This is the housing of the solenoid valve that shuts a plasma chamber off from its vacuum pump, in a line of 16 mm bore. We need 100 a year.

The datum is the point where the two port axes cross at 90°. The pump side is a KF16 flange, its face 40 mm from there. The chamber side is a KF16 stub 20 mm long, with a 20 mm tube and a spigot 18.8 mm across and 6 long; its face must also lie at 40 mm. Both joints have clamps whose jaws reach to 34 mm from the datum, and their wing nuts to 31.

Opposite the pump port, a bonnet of 50 mm diameter carries the solenoid. It has a spigot 4 mm long, an O-ring of 31 × 2 and four M4 screws on a 43 mm circle. Inside moves a poppet 26 mm across and 6 thick with a rubber ring in its face; it closes over the pump's bore and lifts 5 mm. Its spring is 24 mm long when shut. The valve must not throttle the pump, nor leak.

What counts is that seat, bore and bonnet face are true to each other, or the poppet lands askew. The body is turned from 304 bar with 0.5 mm left on all three. Then the side port is milled and the stub welded in, as the weld's shrinkage would pull a finished seat out of true. Only after that are all three finished, in one chucking. This also cuts the stub's spigot flush with the bore, into which it would stand 1.5 mm: it is 6 mm long, and the wall there 4.5. The threads are milled last.

The bore is 31 mm. Round the 26 mm poppet that leaves a ring of π / 4 × (31² - 26²) = 224 mm², more than the pipe's 201. The seat lies 34 mm below the bonnet face: 6 for the poppet, 24 for the spring and 4 for the spigot. A 16 mm hole in it leads to the pump.

The body is 50 mm across, like the bonnet, but ends 18 mm from the datum on the pump side. From there a 20 mm neck runs to the KF16 flange and leaves room for the clamp. On the chamber side a flat is milled at 20 mm, so that the 20 mm stub, welded into a 19 mm hole, ends at 40. The bonnet's screws stand at 45° to that flat, where they keep enough metal round them.

The part in FreeCAD (millimetres):

```python
"""Valve body."""

import FreeCAD as App
import Part
from FreeCAD import Vector
from math import cos, radians, sin

UP = Vector(0, 0, 1)
RIGHT = Vector(1, 0, 0)
M4 = 4
SHORT_TAP = 8
KF_D = 30
KF_RIM = 3
KF_RECESS = 17.2
KF_RECESS_H = 2.5
KF_TUBE = 20
KF_BORE = 16
KF_LEG = 40
KF_TAPER = 15
KF_RISE = sin(radians(KF_TAPER)) / cos(radians(KF_TAPER))
STUB_L = 20
STUB_SPIGOT = 19
VALVE_D = 50
VALVE_BORE = 31
VALVE_FOOT = -18
VALVE_SEAT = -12
VALVE_TOP = 22
VALVE_CIRCLE = 43
BONNET_SEAL = (VALVE_BORE, 2)


def bolt_circle(d, count, start=0):
    return [(d / 2 * cos(a), d / 2 * sin(a)) for a in (radians(start + 360 * k / count) for k in range(count))]


def half_section(*points):
    """The half section of a round piece about z, from (diameter, z) points."""
    corners = [Vector(d / 2, 0, z) for d, z in points]
    return Part.Face(Part.makePolygon(corners + corners[:1]))


def seal_groove(seal):
    """Outside diameter and depth of the face groove for an O-ring (bore, cord): 24% squeeze, 77% fill."""
    return round(seal[0] + 2.7 * seal[1], 1), round(0.76 * seal[1], 2)


def kf_flange(z, way):
    """The (diameter, z) points of a KF16 flange whose face lies at z and looks along way, from the bore round to the tube."""
    steps = [(KF_BORE, KF_RECESS_H), (KF_RECESS, KF_RECESS_H), (KF_RECESS, 0), (KF_D, 0), (KF_D, KF_RIM), (KF_TUBE, KF_RIM + (KF_D - KF_TUBE) / 2 * KF_RISE)]
    return [(d, z - way * depth) for d, depth in steps]


VALVE_SCREWS = bolt_circle(VALVE_CIRCLE, 4, 45)


def make_valve_body():
    """An angle valve: the pump's port looks down, and the chamber's stub is welded on along +x."""
    side, groove = KF_LEG - STUB_L, seal_groove(BONNET_SEAL)
    section = half_section(*kf_flange(-KF_LEG, -1), (KF_TUBE, VALVE_FOOT), (VALVE_D, VALVE_FOOT), (VALVE_D, VALVE_TOP), (VALVE_BORE, VALVE_TOP), (VALVE_BORE, VALVE_SEAT), (KF_BORE, VALVE_SEAT))
    part = section.revolve(Vector(0, 0, 0), UP, 360)
    part = part.cut(Part.makeCylinder(groove[0] / 2, groove[1], Vector(0, 0, VALVE_TOP - groove[1])))
    part = part.cut(Part.makeBox(VALVE_D, VALVE_D, VALVE_D, Vector(side, -VALVE_D / 2, -VALVE_D / 2)))
    part = part.cut(Part.makeCylinder(STUB_SPIGOT / 2, side, Vector(0, 0, 0), RIGHT))
    for x, y in VALVE_SCREWS:
        part = part.cut(Part.makeCylinder(M4 / 2, SHORT_TAP, Vector(x, y, VALVE_TOP - SHORT_TAP)))
    return part


result = make_valve_body()
Part.show(result)
```
